This part carries the paper cup through an ice cream kiosk, out on an arm in front of a small vertical lift.

Datum: the lift's flat front face, and the level where the cup's wall is held. The cup's axis is 109 forward. The cup is 70 high and tapers from 74 under its rim to 56 at the foot; it should sit about half its height deep. The lift offers four M3 screws in a 20 mm square, centred 50 below the level. An optical sensor, M8 × 1, looks forward at 21 below.

A fixed guard, 33 to 35 forward, has an upright slot 10 wide, and the arm passes through it. A separate rib, 3 thick and 12 deep, will be joined under the arm's centreline, from 3 to 69 forward.

A full cup weighs 2.5 N, and a customer may press with 10 N more. Keep within 80 either side of the axis. Sticky spills, daily washing. 300 a year.

Spills and washing call for stainless, and one bend joins upright and arm. So the holder is 3 mm 304, cut by laser and bent once.

The cup hangs by its taper. A hole of 65 mm, the mean of 74 and 56, catches it at half height. The ring round it is 92 across, which leaves 13.5 mm of metal.

The arm is 64 wide, but narrows to an 8 mm neck between 29 and 39 forward. That leaves 1 mm on each side in the guard's slot. Without the rib the neck would be the weak place: 12.5 N × 80 mm = 1,000 N mm. On its own it has 12 mm³, so 83 MPa, and it would be springy. With the rib the section has about 140 mm³ and sees 7 MPa, less than the 16 MPa in the upright beside its sensor hole.

The upright has four 3.4 mm holes for the lift's screws. A hole tapped M8 × 1 on the centreline lets the sensor look through the same slot.

The model, in CadQuery:

```python
"""Cup holder. The lift's front face is y = 0, and forward is -y. Heights count from the floor that the kiosk stands on: the cup's wall is held at z = 795."""

import cadquery as cq

CLEAR = {3: 3.4, 4: 4.5, 5: 5.5, 6: 6.6, 8: 9, 12: 13.5}  # ISO 273 clearance holes

SKIN = 1.5
PANEL = 2
HEAVY = 3
TUBE = 30
MID_RAIL_Y = 346.5
LINE_Y = 140
CUP_TOP = 74
CUP_FOOT = 56
LINER_Y = MID_RAIL_Y - TUBE / 2 - SKIN
CARRIER_PLATE = 8
X_PLATE_Y = LINER_Y - CARRIER_PLATE
X_RAIL = dict(length=730, width=15, height=15, pitch=60, count=12, screw=4, sink=5.3, block=(61.4, 34, 28), lift=4.3, holes=13, thread=5)  # HGR15 with HGH15CA
Z_RAIL = dict(length=315, width=12, height=8, pitch=25, count=12, screw=3, sink=4.5, block=(45.4, 27, 13), lift=3, holes=10, thread=3.5)  # MGN12 with MGN12H
Z_PLATE_Y = X_PLATE_Y - X_RAIL["block"][2] - CARRIER_PLATE
SLIDE_Z = 745
BRACKET_DEPTH = 70
SLIDE_Y = Z_PLATE_Y - Z_RAIL["block"][2]
SLIDE_SIZE = (68, 24, 30)
RING_Z, RING_D, CUP_SENSOR_Z = 795, 92, 774
HOLDER_Y = SLIDE_Y - SLIDE_SIZE[1]
SHIELD_BACK = Z_PLATE_Y - BRACKET_DEPTH
SHIELD_SLOT = 10
HOLDER_NECK = (SHIELD_SLOT - 2, 10)

half, middle, neck = 32, LINE_Y - HOLDER_Y, SHIELD_BACK - PANEL / 2 - HOLDER_Y
bend = 2 * HEAVY  # outer radius of the bent sheet

# Bent sheet
holder = (
    cq.Workplane("YZ")
    .moveTo(0, SLIDE_Z - 17)
    .lineTo(0, RING_Z - bend)
    .tangentArcPoint((-bend, RING_Z), relative=False)
    .lineTo(middle, RING_Z)
    .lineTo(middle, RING_Z - HEAVY)
    .lineTo(-bend, RING_Z - HEAVY)
    .tangentArcPoint((-HEAVY, RING_Z - bend), relative=False)
    .lineTo(-HEAVY, SLIDE_Z - 17)
    .close()
    .extrude(half, both=True)
)

# Ring for the cup
holder = (
    holder.copyWorkplane(cq.Workplane("XY", origin=(0, middle, RING_Z)))
    .circle(RING_D / 2)
    .extrude(-HEAVY)
    .copyWorkplane(cq.Workplane("XY", origin=(0, middle, RING_Z)))
    .circle((CUP_TOP + CUP_FOOT) / 4)
    .cutBlind(-HEAVY)
)

# Notches that leave the neck
inner, outer = HOLDER_NECK[0] / 2, 2 * half
notches = (
    cq.Workplane("XY", origin=(0, neck, RING_Z))
    .pushPoints([(hand * (inner + outer) / 2, 0) for hand in (-1, 1)])
    .rect(outer - inner, HOLDER_NECK[1])
    .extrude(-HEAVY)
    .edges("|Z")
    .fillet(2)
)
holder = holder.cut(notches)

# Screw holes and the cup sensor's hole
holder = (
    holder.copyWorkplane(cq.Workplane("XZ", origin=(0, 0, SLIDE_Z)))
    .rarray(2 * Z_RAIL["holes"], 2 * Z_RAIL["holes"], 2, 2)
    .circle(CLEAR[3] / 2)
    .cutBlind(HEAVY)
    .copyWorkplane(cq.Workplane("XZ", origin=(0, 0, CUP_SENSOR_Z)))
    .circle(8 / 2)
    .cutBlind(HEAVY)
)

result = holder
```
